Twelve leaf-spring fingers, 68 mm wide at 75 mm pitch, press on the ends of brick rows, and this bar backs their roots. It hangs from the underside of a carriage plate, which is the datum. The fingers' top ends lie 10 mm below it, and each finger is clamped against the bar, with an outer beam over it, by two M8 screws 27 and 73 mm below it. Each finger is pushed outward by 614 N at 358 mm below the plate. All twelve must hang square and in one plane. Two 16 mm ribs stand behind the bar, 187.5 mm either side of its middle, and so behind four of the screws; at each of these the rib has a 10 mm hole, 7 mm deep, as run-out for drill and tap. Between and beside the ribs, 4 mm webs slope from the plate to the bar's back, which they meet 84 mm below the plate; they are welded to it and take the fingers' moment to the ribs. We need 120 bars a year.

The fingers copy any error at their roots some 300 mm further down, so the bar is made for flatness. It is S355 flat bar, sawn to 893 mm, welded into the carriage, and only then milled. Milling the whole length in one clamping puts all twelve roots in one plane.

The bar is 90 mm high, which carries it 17 mm below the lower screws. The milled face leaves 8 mm of thickness, one diameter of thread for an M8.

Along the top, a strip 10 mm high stays 2 mm proud. The fingers' top ends butt against this shoulder and so hang square without a jig.

The 24 M8 threads follow the milling. They are drilled from a jig that lies against the same shoulder, so finger and thread share one reference.

CAD program (CadQuery, mm):

```python
"""Finger bar. All fingers of a jaw are screwed to it, their top ends square against its shoulder. z = 0 is its back, y = 0 its lower edge."""

import cadquery as cq

FINGERS, FINGER_PITCH = 12, 75
FINGER_W, FINGER_L = 68, 367
ROOT_SCREW_Z = (304, 350)
FINGER_X = [FINGER_PITCH * (k - (FINGERS - 1) / 2) for k in range(FINGERS)]
BEAM_L = (FINGERS - 1) * FINGER_PITCH + FINGER_W
BEAM_H = 162
BEAM_Z = 215
BAR_H, BAR_T, BAR_SHOULDER = 90, 8, 2
CARRIAGE_Z = BEAM_Z + BEAM_H
BAR_Z = CARRIAGE_Z - BAR_H

seat = cq.Workplane("XY", origin=(0, 0, BAR_T)).box(
    BEAM_L, FINGER_L - BAR_Z, BAR_SHOULDER, centered=(True, False, False)
)

result = (
    cq.Workplane("XY")
    .box(BEAM_L, BAR_H, BAR_T + BAR_SHOULDER, centered=(True, False, False))
    .cut(seat)
    .faces(">Z")
    .workplane(origin=(0, 0, 0))
    .pushPoints([(x, z - BAR_Z) for x in FINGER_X for z in ROOT_SCREW_Z])
    .hole(8)
)
```
